A pallet stacker stands on two legs that reach forward under its forks, and this is one of them. Its root joins the mast's lower tie, a plate whose lower edge is 19 mm above the floor; distances here run from that plate's face. A wheel bogie rocks on a pin at 898 mm, 42.5 mm above the floor, held by plates on the leg's flanks. The bogie's 12 mm high, round-ended tails reach back to 786 mm, and its deeper body begins at 803 mm. The leg must stop the rocking at 6 degrees either way. The pin pushes up with 10.7 kN, and a springy leg lets the raised load lean. The lowered fork carriage leaves a tunnel 122 mm wide and 80 mm high above the floor. 400 a year.

Stiffness in a low tunnel decides this part, so it is solid S355 flat bar, 114.3 x 57.15. It clears the tunnel by about 3.9 mm at each side and above. At the root the stress is 10,700 x 898 / 62,200 = 154 MPa, and the pin's end rises 7 mm.

The bar is sawn to 798 mm, which ends it 5 mm short of the bogie's body. A slot across the end, 34.2 high and 16 deep, is centred on the pin's height. The tails touch its top or bottom at 6 degrees, so no separate stop is needed.

The pin's push puts the underside in tension. Its root edge therefore has a 12 mm bevel for a groove weld to the tie, since the tie ends flush there and offers no face for a fillet.

CAD program (CadQuery, mm):

```python
"""Leg. z runs forward from the tie's face, y up from the bar's middle, 47.6 mm above the floor.

BOGIE_Y and LEG_END count from 31.75 mm (MAST_FRONT) behind that face.
"""

import math
import cadquery as cq

T13 = 12.7
T19 = 19.05


def sin(angle):
    return math.sin(math.radians(angle))


LEG_W, LEG_H, LEG_Z = 114.3, 57.15, 19  # solid bar: the legs' stiffness keeps the raised load from leaning
LEG_BEVEL = 12  # under the leg's root, for a groove weld to the lower tie
BOGIE_Y = 930
BOGIE_ROCK = 6
TAIL_ROOT, TAIL_REACH, TAIL_H, TAIL_GAP, LEG_SLOT_DEPTH = 95, 112, 12, 5, 16  # a bogie's tails rock in a slot across the leg's end
ROLL_D = 85
LEG_END = BOGIE_Y - TAIL_ROOT - TAIL_GAP
LEG_SLOT_H = TAIL_H + (2 * TAIL_REACH - TAIL_H) * sin(BOGIE_ROCK)
LEG_LIP = (ROLL_D - LEG_SLOT_H) / 2 - LEG_Z  # under the slot
MAST_FRONT = T13 + T19

leg = (
    cq.Workplane("XY")
    .box(LEG_W, LEG_H, LEG_END - MAST_FRONT, centered=(True, True, False))
    .faces("<Z")
    .edges("<Y")
    .chamfer(LEG_BEVEL)
)
slot = (
    cq.Workplane("XY")
    .box(LEG_W, LEG_SLOT_H, LEG_SLOT_DEPTH, centered=(True, False, False))
    .translate((0, LEG_LIP - LEG_H / 2, LEG_END - MAST_FRONT - LEG_SLOT_DEPTH))
)

result = leg.cut(slot)
```
